A pool cleaner has a soft disc on the floor and a wheel at the top of a slanting stem. Steps must not catch in the space between; this part guards it.

Datum: a point on the disc's axis, 44 mm above the floor. z runs up the stem at 45°, x square to it, forward and down.
- The disc's rim is at x 164, z 116; keep at least 5 mm away.
- The floor is the line z = x − 62.
- Between the slots, the stem's pieces reach x 40. The wheel's rim is at x 157, z 548.
- Both ends go into slots at x 45, 3.2 × 14.3 mm, along z. The lower slot is entered at z 61 and has a square ledge at each side, facing down, at z 41.9. The upper is entered at z 447, with ledges facing up at z 471.6.
- If it hooks on a step, each end may take 40 N.
- It must flex, come off without tools, and stand sun and chlorine.
- 30,000 a year.

A guard that meets steps should slide and spring back, so it is a strap of HDPE, 22 mm wide and 3 mm thick. The grade is stabilised against sunlight and chlorine, as plain HDPE turns brittle outdoors.

It leaves the lower slot, bows forward over the disc's rim with nearly 10 mm to spare, comes down close to the floor just beyond it, and sweeps back up to the stem below the wheel. A step then meets a smooth curve. It is moulded in this bowed shape, on edge, so it keeps its distance from the disc without being held in tension.

Each end is a tongue 14 mm wide, split by a 3.2 mm gap into two prongs. Barbs stand 1.4 mm proud at the edges and lie behind the square ledges. To pass the slot the tongue must close by 2.5 mm, which the gap allows. At 40 N the two barbs bear on about 2 × 1.25 × 2.7 mm, or 6 MPa. Pinching both prongs frees the end.

The mould parts along the strap's middle, where it is thickest; a small slide at each end forms the gap.

The model, in FreeCAD:

```python
"""Bumper strap. Bows under the tubes, so that no step of the pool can get between wheel and disc."""

import math

import FreeCAD as App
import Part
from FreeCAD import Vector

SLOPE = 45
STEM_Z = 44  # height at which the stem crosses the disc's axis
DRAFT = 1
LEAD_IN = 0.5
SHELVES = ((53, 84), (44.5, 75), (36, 56))  # level shelves at the lower slot: height above the floor, reach from the disc's axis
SHELF_T = 2.8
COLLAR_SHELVES = ((331, 355), (337, 362), (343, 369))  # the same at the upper slot
STRAP_W, STRAP_T, STRAP_X = 22, 3, 45
STRAP_BENDS = (((STRAP_X, 97), 30), ((223, 143), 56), ((174, 257), 330), ((STRAP_X, 402), 80))
TONGUE_W, BARB, BARB_L, PRONG_GAP, PRONG_L = 14, 1.4, 5, 3.2, 14
STEM = App.Placement(Vector(0, 0, STEM_Z), App.Rotation(Vector(0, 1, 0), 90 - SLOPE))


def tan(degrees):
    return math.tan(math.radians(degrees))


def on_stem(x, z):
    """A point of the stem, as (x, z) in the side view."""
    point = STEM.multVec(Vector(x, 0, z))
    return point.x, point.z


def along_stem(height, x=STRAP_X):
    """How far up the stem the line at x reaches that height above the floor."""
    return (height - on_stem(x, 0)[1]) / math.sin(math.radians(SLOPE))


def outline(*points):
    """A face through the points, in the order given."""
    return Part.Face(Part.makePolygon([*points, points[0]]))


LOW_CATCH = along_stem(SHELVES[1][0] - SHELF_T / 2, STRAP_X - STRAP_T / 2) - 0.5
HIGH_CATCH = along_stem(COLLAR_SHELVES[-1][0] + SHELF_T / 2, STRAP_X + STRAP_T / 2) + 0.5
STRAP_START = along_stem(SHELVES[0][0] + SHELF_T / 2) + STRAP_T / 2
STRAP_END = along_stem(COLLAR_SHELVES[0][0] - SHELF_T / 2) - STRAP_T / 2


def strap_section(width, z):
    """Thickest along its middle, where the mould parts."""
    edge = STRAP_T / 2 - width / 2 * tan(DRAFT)
    half = [(STRAP_T / 2, 0), (edge, width / 2 - 0.6), (edge - 0.6, width / 2)]
    half += [(-x, y) for x, y in half[::-1]]
    points = half + [(x, -y) for x, y in half[-2:0:-1]]
    return outline(*[Vector(STRAP_X + x, y, z) for x, y in points])


def tongue(root, catch, end):
    """It fills its slots. A barb on each edge lies behind a square ledge, and only pinching both frees it"""
    half = [(TONGUE_W / 2, root - 3 * end), (TONGUE_W / 2, catch), (TONGUE_W / 2 + BARB, catch), (TONGUE_W / 2 + BARB, catch + end), (TONGUE_W / 2 - LEAD_IN, catch + end * BARB_L)]
    points = half + [(-y, z) for y, z in half[::-1]]
    blade = outline(*[Vector(STRAP_X - STRAP_T, y, z) for y, z in points]).extrude(Vector(2 * STRAP_T, 0, 0))
    bar = strap_section(STRAP_W, root).extrude(Vector(0, 0, catch - root + 2 * end * BARB_L))
    return blade.common(bar)


def prong_gap(catch, end, reach=STRAP_T):
    """Parts a tongue into two prongs"""
    bottom = catch - end * (PRONG_L - PRONG_GAP / 2)
    mouth = catch + end * PRONG_L
    wires = []
    for depth in (0, reach):
        x = STRAP_X + STRAP_T / 2 - depth
        r = PRONG_GAP / 2 + depth * tan(0.5)
        a, b = Vector(x, r, mouth), Vector(x, r, bottom)
        c, d = Vector(x, -r, bottom), Vector(x, -r, mouth)
        wires.append(Part.Wire([
            Part.LineSegment(a, b).toShape(),
            Part.Arc(b, Vector(x, 0, bottom - end * r), c).toShape(),
            Part.LineSegment(c, d).toShape(),
            Part.LineSegment(d, a).toShape(),
        ]))
    return Part.makeLoft(wires, True, True)


STRAP_TONGUES = ((STRAP_START, LOW_CATCH, -1), (STRAP_END, HIGH_CATCH, 1))

corners = [Vector(STRAP_X, 0, STRAP_START)]
corners += [Vector(x, 0, z) for (x, z), _ in STRAP_BENDS]
corners += [Vector(STRAP_X, 0, STRAP_END)]
edges = []
start = corners[0]
for i, (_, radius) in enumerate(STRAP_BENDS, 1):
    corner = corners[i]
    back = (corners[i - 1] - corner).normalize()
    ahead = (corners[i + 1] - corner).normalize()
    half_angle = back.getAngle(ahead) / 2
    setback = radius / math.tan(half_angle)
    middle = corner + (back + ahead).normalize() * (radius / math.sin(half_angle) - radius)
    bend_start, bend_end = corner + back * setback, corner + ahead * setback
    edges.append(Part.LineSegment(start, bend_start).toShape())
    edges.append(Part.Arc(bend_start, middle, bend_end).toShape())
    start = bend_end
edges.append(Part.LineSegment(start, corners[-1]).toShape())
path = Part.Wire(edges)

strap = path.makePipeShell([strap_section(STRAP_W, STRAP_START).OuterWire], True, False)
for root, catch, end in STRAP_TONGUES:
    strap = strap.fuse(tongue(root, catch, end)).removeSplitter()
    strap = strap.cut(prong_gap(catch, end)).removeSplitter()

result = strap
Part.show(result)
```
